Needed: 3,000 a year, to hold a 13.56 MHz tag-reader board upright on a classroom model. Pupils hold a tag close to it; they don't press on it.

Datum: the base's top face, at the middle of the slot. Sizes in mm.
- Base: 2.5 thick, slot 21.92 x 2.42. An opening 13.5 long for the reader's plug breaks into the middle of the slot's front side.
- Reader board: 23.5 wide, from 2 to 49.5 above the base, flat against the plate's front. Two M3 screws at 14.5 high, 8 each side of the middle.
- Socket tails: four at 2.5 pitch, 9.6 high, standing 1.8 out of the board's back.
- Components on the board's back: keep clear an area 20 wide and 29.5 high, its middle 33.25 above the base.
- No metal near the aerial beyond the two screws.

Metal near the loop would upset the aerial, so the plate is plywood. It is 2.5 thick to suit the slot, and the laser cuts outline and windows together.

The plate is 28 wide and 52 high, a little over 2 more than the board on each side and at the top, with top corners rounded to 4.

Because the plug opening takes the middle of the slot's front side, the foot tab is made 22 long. Each end then has about 4 of solid wood in front of it, and a shoulder 3 wide rests on the base beside it.

A window 20 x 29.5 takes the components and leaves a 4 rim at the sides and top. A second, 11 x 4.5, takes the socket's tails. The board can therefore lie flat on the wood, held through two 3.2 holes.

One tab without a brace is enough for a tag held nearby, but not for a hard knock.

The part in CadQuery (millimetres):

```python
"""Reader plate, drawn lying on its back: y is the height above the base, and z = 0 is the back face, 1.25 behind the slot's middle."""

import cadquery as cq

T = 2.5                       # basswood plywood
TAB_LEAD = 0.4                # lead-in at the tabs' corners
M3_HOLE = 3.2
READER_PLATE = (28, 52)
READER_MODULE = (0, 14.5)
READER_TAB = 22
XH_PITCH = 2.5
MODULE_HOLES = 16
SOCKET_X = 4.9
RELIEF_READER = (-18.75, 0, 29.5, 20)      # for the parts on the reader's back


def tab(length):
    """It points along -y from the plate's lower edge."""
    return (
        cq.Workplane("XY")
        .polyline([
            (-length / 2, 0),
            (-length / 2, TAB_LEAD - T),
            (TAB_LEAD - length / 2, -T),
            (length / 2 - TAB_LEAD, -T),
            (length / 2, TAB_LEAD - T),
            (length / 2, 0),
        ])
        .close()
        .extrude(T)
    )


def module_seat(x, y, ways, relief):
    """Two screw holes, and windows for the leads that stand out behind a module."""
    relief_x, relief_y, width, depth = relief
    # the module's x axis points down the plate
    frame = cq.Plane(origin=(x, y, 0), xDir=(0, -1, 0), normal=(0, 0, 1))
    screws = (
        cq.Workplane(frame)
        .pushPoints([(0, -MODULE_HOLES / 2), (0, MODULE_HOLES / 2)])
        .circle(M3_HOLE / 2)
        .extrude(T)
    )
    socket = cq.Workplane(frame).moveTo(SOCKET_X, 0).rect(4.5, ways * XH_PITCH + 1).extrude(T)
    window = cq.Workplane(frame).moveTo(relief_x, relief_y).rect(width, depth).extrude(T)
    return screws.union(socket).union(window)


width, top = READER_PLATE
result = (
    cq.Workplane("XY")
    .box(width, top, T, centered=(True, False, False))
    .edges("|Z and >Y")
    .fillet(4)
    .union(tab(READER_TAB))
    .cut(module_seat(*READER_MODULE, ways=4, relief=RELIEF_READER))
)
```
